The bent steel spout of an oil gun hangs on a short rubber hose. This part joins the two.

Take the face that the hose's ferrule rests on as datum.
- Hose: 10 mm bore, 18 mm outside.
- Ferrule: 28 mm long, 21 mm outside once crimped; its 2 mm end lip has a 10.5 mm bore.
- Spout: plain steel tube, 12 mm outside, 8 mm bore, in line with the hose. It is joined for good and leak-tight.
- Oil: 8.7 L/min, up to 15 bar.
- Spout and joint are pushed through a 38 mm holster tube many times a day and must not hang up in it.
- Rain and splashes.
- Quantity: 1,000 a year.

For a permanent, tight joint to a steel tube I braze, so this part is mild steel S235, turned from bar, and zinc plated together with the spout afterwards.

A collar, 23 mm in diameter and 10 mm long, holds the spout in a socket of 12.1 mm, 8 mm deep. The gap of 0.05 mm all round draws the silver solder in, and the overlap is four times the tube's wall. Two millimetres of metal remain behind the socket. The collar covers the ferrule's 21 mm edge and is bevelled at both ends, so that neither catches in the 38 mm holster. At the spout end a 3 mm bevel would stop at 17 mm diameter and leave a square shoulder, 2.5 mm high, round the 12 mm spout, which could land on the holster's rim. So this bevel is 5 mm at 45°, down to 13 mm diameter; the solder's fillet covers the 0.5 mm step that is left.

On the hose side a tail of 10.4 mm passes the ferrule's lip and fills the hose. It is 24 mm long, with a tapered end and three grooves, 0.5 mm deep, to hold the crimped rubber. The 7 mm bore leaves 1.2 mm under the grooves. At 15 bar the hose pulls with 118 N on 31 mm², about 4 MPa.

CAD program (OpenSCAD, mm):

```openscad
// Spout tail.

$fn = 96;

EXTENSION = [10, 18, 21, 28];
TAIL_WALL = 1.5;
TAIL_L = 10;
TAIL_SOCKET = [12.1, 8];

eps = 0.01;

// A half section of [radius, z] points, revolved about Z.
module turned(points) {
    rotate_extrude() polygon(points);
}

module ring(bore, d, z0, z1) {
    turned([[bore / 2, z0], [d / 2, z0], [d / 2, z1], [bore / 2, z1]]);
}

// The grooved tail that a hose is crimped on, from z up.
module barb(hose, z) {
    r = hose[0] / 2 + 0.2;
    end = z + hose[3] - 4;
    difference() {
        // starts eps low, to sink into the body
        turned([[0, z - eps], [r, z - eps], [r, end - 2], [r - 0.7, end], [0, end]]);
        for (k = [1 : floor(hose[3] / 9)])
            ring(2 * r - 1, 2 * r + 2 * eps, z + 6 * k, z + 6 * k + 3);
    }
}

difference() {
    union() {
        // the long bevel slides over the holster's rim
        turned([[0, 0], [10, 0], [11.5, -1.5], [11.5, 5 - TAIL_L], [6.5, -TAIL_L], [0, -TAIL_L]]);
        barb(EXTENSION, 0);
    }
    translate([0, 0, -TAIL_L - eps])
        cylinder(d = TAIL_SOCKET[0], h = TAIL_SOCKET[1] + eps);
    translate([0, 0, -TAIL_L - eps])
        cylinder(d = EXTENSION[0] - 2 * TAIL_WALL, h = TAIL_L + EXTENSION[3] + eps);
}
```
